- Job: the lower deck of a quadcopter. It ties four 8 mm thick arms together from above and carries boards, camera and upper deck.
- Datum: plate centre, nose toward -y, sizes in mm.
- Arms: M3 screws from below at (±28, ±28) and (±15.25, ±15.25). The latter run on upward as posts for the boards. An equally thick plate closes the joint under the arms.
- Upper-deck posts, 6 mm across, M3 from below: (±27.5, -87.5), (±23.3, ±37), (±16.3, 99).
- Two upright camera plates, 2.5 mm thick, with 5.5 mm long tabs at x = ±10.75, y = -87.5 and -75. They must not wobble fore and aft.
- Equipment: M2 on 20 mm squares at y = 0 and 62; M3 on a 30.5 mm square at y = 62.
- Load: each arm lifts 54 N at (±212, ±191).
- Outdoors, dry. 2,000 a year.

The hardest load is the bending that the arms bring across the middle. Two arms on one side give 2 x 54 x 212 = 22.9 N m. This plate and the one under the arms share it as a couple 11 mm apart, about 2,080 N each. Beside the central openings some 41 mm of width is left in the clamped zone, so 3 mm of sheet sees about 17 MPa.

The plate is routed from hot-pressed T700 carbon-epoxy sheet, 60% fibre, with 3K twill faces on a core plied 0/90/45/-45. That has 45 GPa and 500 MPa, far above the 17 MPa. No other sheet may be flown.

The eight arm screws turn in M3 press nuts in 4.2 mm holes, so they tighten from below alone. The outline swells at the arm roots and keeps about 6 mm from each outer nut's centre to the edge; the nut needs 4.8 mm. Elsewhere it draws in, to 45 mm wide at the rear bay.

The camera slots are 2.6 x 5.52 mm: 0.1 mm free across the sheet, but only 0.02 mm lengthwise, which holds the camera's aim. A router doesn't hold 0.02 mm unaided, so its cutter offset is set on a trial slot until a tab pushes in by hand and doesn't rock. Round corner reliefs let square tabs seat.

Under each hole of the M2 square at y = 0 an arm root has a slot only 3.2 mm wide, closed below by the other plate, and an M2 cap head needs 3.8 mm. So these four holes have a 90 degree countersink from below, 4.6 mm across and 1.2 mm deep. An M2 flat head, whose cone measures 4.4 mm to its sharp edge, then lies 0.1 mm under the surface and the arms slide in past it. Where a board is to sit on this square, its screws are put in from below and nutted on top before the plate below and the arms go on. Every other cut goes right through, so the plate is routed underside up and needn't be turned over.

The part in FreeCAD (millimetres):

```python
"""Main plate. The origin is the centre of its underside, which lies on the arms; z points up."""

import math
import FreeCAD as App
import Part
from FreeCAD import Vector

PLATE_T = 3
CHEEK_T = 2.5
M2_HOLE = 2.2
M2_SINK = 4.6  # takes an M2 flat head, 4.4 mm to its sharp edge, in under the face that the arms slide along
M3_HOLE = 3.2
PRESS_NUT_HOLE = 4.2
ROOT_BOLT = (28, 28)
NOSE_POST, MID_POST, TAIL_POST = (27.5, -87.5), (23.3, 37), (16.3, 99)
STACK_SQUARE, SMALL_SQUARE, REAR_BAY_Y = 30.5, 20, 62  # the 30.5 mm M3 and 20 mm M2 board patterns
STACK_BOLT = (STACK_SQUARE / 2, STACK_SQUARE / 2)
QUARTERS = [(-1, 1), (-1, -1), (1, -1), (1, 1)]  # the signs of x and y in each quarter of the plate
NOSE_EDGE = [(13, -102, 4), (18, -104.5, 5), (28.5, -101.5, 10), (33.8, -88, 6), (28.5, -81, 3)]
WAIST_EDGE = [(28.5, -42, 4), (35, -27, 4), (31.5, -17, 4), (31.5, 17, 4), (35, 27, 4), (28.5, 43, 4)]
BAY_EDGE = [(28.5, 53, 2), (22.5, 59, 2), (22.5, 70, 2), (29.5, 76, 2), (29.5, 79, 2), (24, 83, 2)]
TAIL_EDGE = [(23.5, 104, 2), (11.5, 104, 2), (8, 99, 2)]
MAIN_WINDOWS = [
    [(0, -84, 1.6), (4.5, -79, 1.6), (4.5, -66, 1.6), (0, -61.5, 1.6)],
    [(0, -12, 1.6), (2.6, -9, 1.6), (2.6, 9, 1.6), (0, 12, 1.6)],
    [(0, 51.5, 1.6), (2.6, 54.5, 1.6), (2.6, 69.5, 1.6), (0, 72.5, 1.6)],
    [(0, 77, 1.6), (7, 80.5, 1.6), (5, 93.5, 1.6)]]
MAIN_BORES = [(-26.5, 11), (-49.5, 7)]  # (y, diameter)
TIE_HOLE, BAY_EAR_X = (4, -57.5), 25.5
CAMERA_W = 19  # the 19 mm micro camera bay
CHEEK_X = (CAMERA_W + CHEEK_T) / 2
TAB_Y, TAB_L, TAB_RELIEF = -87.5, 5.5, 1.6
TAB_PLAY = (0.1, 0.02)  # across the sheet, and along it, where a push fit keeps the camera's aim
REAR_TAB_Y = -75


def pair(x, y):
    return [(x, y), (-x, y)]


def four(x, y):
    return [(sx * x, sy * y) for sx, sy in QUARTERS]


def both_sides(half):
    """A whole outline from its +x half."""
    return half + [(-x, y, r) for x, y, r in reversed(half) if x]


def joined(bends):
    """A face bounded by three-point arcs, with straight lines between them."""
    edges = []
    for bend, following in zip(bends, bends[1:] + bends[:1]):
        edges.append(Part.Arc(*bend).toShape())
        edges.append(Part.LineSegment(bend[-1], following[0]).toShape())
    return Part.Face(Part.Wire(edges))


def rounded(corners):
    """A polygon whose corners (x, y, radius) are rounded."""
    points, bends = [Vector(x, y, 0) for x, y, _ in corners], []
    for before, corner, after, (_, _, r) in zip(points[-1:] + points, points, points[1:] + points[:1], corners):
        back, on = (before - corner).normalize(), (after - corner).normalize()
        half = back.getAngle(on) / 2
        bends.append([corner + back * (r / math.tan(half)),
                      corner + (back + on).normalize() * (r / math.sin(half) - r),
                      corner + on * (r / math.tan(half))])
    return joined(bends)


def tab_slot(x, y):
    """A slot for a camera plate's tab, with a relief in each corner."""
    wide, long = CHEEK_T + TAB_PLAY[0], TAB_L + TAB_PLAY[1]
    r = TAB_RELIEF / 2
    cx, cy = (wide - r) / 2, (long - r) / 2  # the centre of a relief
    reach = r * math.sqrt(3) / 2  # from there to where the relief meets the slot's sides
    bends = []
    for sx, sy in QUARTERS:
        bend = [Vector(x + sx * px, y + sy * py, 0) for px, py in [
            (wide / 2, cy - reach),
            (cx + r * math.sqrt(0.5), cy + r * math.sqrt(0.5)),
            (cx - reach, long / 2)]]
        bends.append(bend if sx == sy else bend[::-1])
    return joined(bends)


def holes(places, d):
    return [Part.makeCylinder(d / 2, PLATE_T, Vector(x, y, 0)) for x, y in places]


POSTS = pair(*NOSE_POST) + four(*MID_POST) + pair(*TAIL_POST)
UP = Vector(0, 0, PLATE_T)

plate = rounded(both_sides(NOSE_EDGE + WAIST_EDGE + BAY_EDGE + TAIL_EDGE)).extrude(UP)

cuts = [rounded(both_sides(window)).extrude(UP) for window in MAIN_WINDOWS]
cuts += [tab_slot(*p).extrude(UP) for y in [TAB_Y, REAR_TAB_Y] for p in pair(CHEEK_X, y)]
for y, d in MAIN_BORES:
    cuts += holes([(0, y)], d)
cuts += holes(four(*ROOT_BOLT) + four(*STACK_BOLT), PRESS_NUT_HOLE)
cuts += holes(POSTS + [(x, REAR_BAY_Y + y) for x, y in four(*STACK_BOLT) + four(BAY_EAR_X, STACK_BOLT[1])], M3_HOLE)
cuts += holes(pair(*TIE_HOLE) + [(x, REAR_BAY_Y + y) for x, y in four(SMALL_SQUARE / 2, SMALL_SQUARE / 2)], M2_HOLE)
plate = plate.cut(cuts)

# sunk from below, over the arm roots
small_bolts = four(SMALL_SQUARE / 2, SMALL_SQUARE / 2)
plate = plate.cut(holes(small_bolts, M2_HOLE))
plate = plate.cut([Part.makeCone(M2_SINK / 2, M2_HOLE / 2, (M2_SINK - M2_HOLE) / 2, Vector(x, y, 0))
                   for x, y in small_bolts])

result = plate
Part.show(result)
```
